A tail control surface 556 mm long needs ribs to hold its 1 mm plywood skin in shape and to join it to a 5 mm hinge shaft. Measured from the hinge axis, the inside of the skin has a nose of 10 mm radius reaching 10 mm forward and two flat sides that close at 7.7° each towards a trailing edge 74.7 mm aft, where a spruce strip lies from 3 to 19 mm ahead of the edge. There are five ribs in each surface and 250 are needed a year; together they take about 25 N of air load, and the one beside the control horn helps to pass a servo's 4 N m peak into the skin.

About 5 N of air load per rib is little, so gluing decides the thickness. I laser-cut the rib from 4 mm birch plywood, whose edge gives the skin a 4 mm wide bond and takes the same glue as the skin.

The outline follows the inside of the skin, less 0.1 mm for glue. It stops 20 mm ahead of the trailing edge, which leaves 1 mm to the spruce strip. The shaft's hole is 5.2 mm, so the shaft can be slid in dry after the surface is closed.

At under 65 mm long the rib weighs too little for lightening holes to matter. The surface doesn't taper, so one shape serves all five places, including the one at the horn.

The model, in CadQuery:

```python
"""Ruddervator rib."""

import math
import cadquery as cq

GLUE = 0.1  # bond line
NOSE_BEND = 10  # the tightest bend of the skin's 1 mm plywood sets the noses of wing, tail and control surfaces
RIB = 4
EDGE_STRIP = (3, 19)
SHAFT = 5
RUDDER_NOSE = NOSE_BEND
RUDDER_WEDGE = 7.69


def sin(degrees):
    return math.sin(math.radians(degrees))


def cos(degrees):
    return math.cos(math.radians(degrees))


# Inside of the control surface round its hinge axis
tail = RUDDER_NOSE / sin(RUDDER_WEDGE)
slope = sin(RUDDER_WEDGE) / cos(RUDDER_WEDGE)
half = (tail + RUDDER_NOSE) * slope + 0.2
radius = (half - 0.01) * cos(45 + RUDDER_WEDGE / 2) / sin(45 + RUDDER_WEDGE / 2)  # the nose is one bend

# The rib stays a bond line inside the skin and ends ahead of the edge strip
bend = radius - GLUE
centre = radius - RUDDER_NOSE
middle = 135 - RUDDER_WEDGE / 2
through = (centre + bend * cos(middle), 0.01 + bend * sin(middle))
flank = (centre + bend * sin(RUDDER_WEDGE), 0.01 + bend * cos(RUDDER_WEDGE))
length = EDGE_STRIP[1] + 1
end = (tail - length - GLUE * sin(RUDDER_WEDGE), 0.2 + length * slope - GLUE * cos(RUDDER_WEDGE))

result = (
    cq.Workplane("XY")
    .workplane(offset=-RIB / 2)
    .moveTo(end[0], -end[1])
    .lineTo(flank[0], -flank[1])
    .threePointArc((through[0], -through[1]), (GLUE - RUDDER_NOSE, -0.01))
    .lineTo(GLUE - RUDDER_NOSE, 0.01)
    .threePointArc(through, flank)
    .lineTo(*end)
    .close()
    .moveTo(0, 0)
    .circle(SHAFT / 2 + GLUE)
    .extrude(RIB)
)
```
